For a 24 V brushed motor we need 4,000 shafts a year that carry the armature at 3,000 rpm in both directions, 0.6 mm from its magnets, and pass up to 1.3 Nm to a worm through a 4 x 4 x 16 mm key. Measured from the motor's mounting face, the worm's 11 mm bore takes the shaft out to -23 mm with the key from -20.5 to -4.5 mm, and inside the motor follow a 15 mm bore ball bearing at 2 to 13 mm, the laminated core with an 18 mm bore at 54 to 109 mm, the commutator with a 16 mm bore at 137 to 171 mm, and a 12 mm bore ball bearing at 174 to 184 mm. The rear shield closes the space at 186.5 mm.

The diameters step down from a 20 mm body toward both ends, so core, commutator and bearings slide on freely until each reaches its own seat and stops against a shoulder. The body keeps the size of the bright C45 bar and needs no turning.

Core and commutator are pressed on knurls 0.05 mm over their bores, which carry the torque without keys. Between them the shaft drops to 17.4 mm, so the core passes without scraping.

Strength is ample. Counting only the 8.5 mm round left under the keyseat, 1.3 Nm gives 16 x 1,300 / (3.14 x 8.5^3) = 11 MPa, so C45 needs no hardening. Stiffness matters more beside a 0.6 mm gap: taken as 16 mm throughout, the shaft bends by about 0.02 mm for each 100 N at mid-span.

The keyseat is 2.5 mm deep with round ends, which trap the key lengthwise. The bearing journals are ground 0.01 mm over the bearings' bores for a light press fit.

The model, in CadQuery:

```python
"""Motor shaft."""

import cadquery as cq

FRONT_BEARING, REAR_BEARING = (15, 35, 11), (12, 32, 10)  # 6202, 6201
TIGHT = 0.01  # k5 journals, over the bearing's bore
SHAFT_D, SHAFT_L, KEY_W, KEY_L, KEY_Z, KEYSEAT_DEPTH = 11, 23, 4, 16, -12.5, 2.5
CORE_Z = 54
CORE_L = 55
CORE_BORE = 18
COMM_Z = 137
COMM_BORE = 16
FRONT_BEARING_Z = 2
REAR_BEARING_Z = 174
PRESS = 0.05  # core and commutator sit on knurls

FRONT_R, REAR_R = [(b[0] + TIGHT) / 2 for b in (FRONT_BEARING, REAR_BEARING)]
FRONT_BOSS_Z = FRONT_BEARING_Z + FRONT_BEARING[2]
SHAFT_BODY, SHAFT_END = 20, REAR_BEARING_Z + REAR_BEARING[2]
DRIVE_R = SHAFT_D / 2
SHAFT_FRONT = [(DRIVE_R - 0.5, -SHAFT_L), (DRIVE_R, 0.5 - SHAFT_L), (DRIVE_R, 0), (FRONT_R - 0.5, 0), (FRONT_R, 1),
               (FRONT_R, FRONT_BOSS_Z), (SHAFT_BODY / 2 - 0.5, FRONT_BOSS_Z), (SHAFT_BODY / 2, FRONT_BOSS_Z + 0.5)]
SHAFT_REAR = [(REAR_R - 0.5, SHAFT_END), (REAR_R, SHAFT_END - 1), (REAR_R, REAR_BEARING_Z), (COMM_BORE / 2 - 0.4, REAR_BEARING_Z),
              ((COMM_BORE + PRESS) / 2, REAR_BEARING_Z - 1), ((COMM_BORE + PRESS) / 2, COMM_Z), (CORE_BORE / 2 - 0.3, COMM_Z), (CORE_BORE / 2 - 0.3, CORE_Z + CORE_L + 1),
              ((CORE_BORE + PRESS) / 2, CORE_Z + CORE_L), ((CORE_BORE + PRESS) / 2, CORE_Z), (SHAFT_BODY / 2, CORE_Z)]
KEY_FLOOR = SHAFT_D / 2 - KEYSEAT_DEPTH


def make_key():
    """DIN 6885 A 4 x 4 x 16, in its seat on the motor shaft."""
    return (
        cq.Workplane("YZ")
        .workplane(offset=KEY_FLOOR)
        .center(0, KEY_Z)
        .slot2D(KEY_L, KEY_W, 90)
        .extrude(KEY_W)
    )


shaft = (
    cq.Workplane("XZ")
    .polyline([(0, -SHAFT_L)] + SHAFT_FRONT + SHAFT_REAR[::-1] + [(0, SHAFT_END)])
    .close()
    .revolve(360, (0, 0, 0), (0, 1, 0))
    .cut(make_key())
)

result = shaft
```
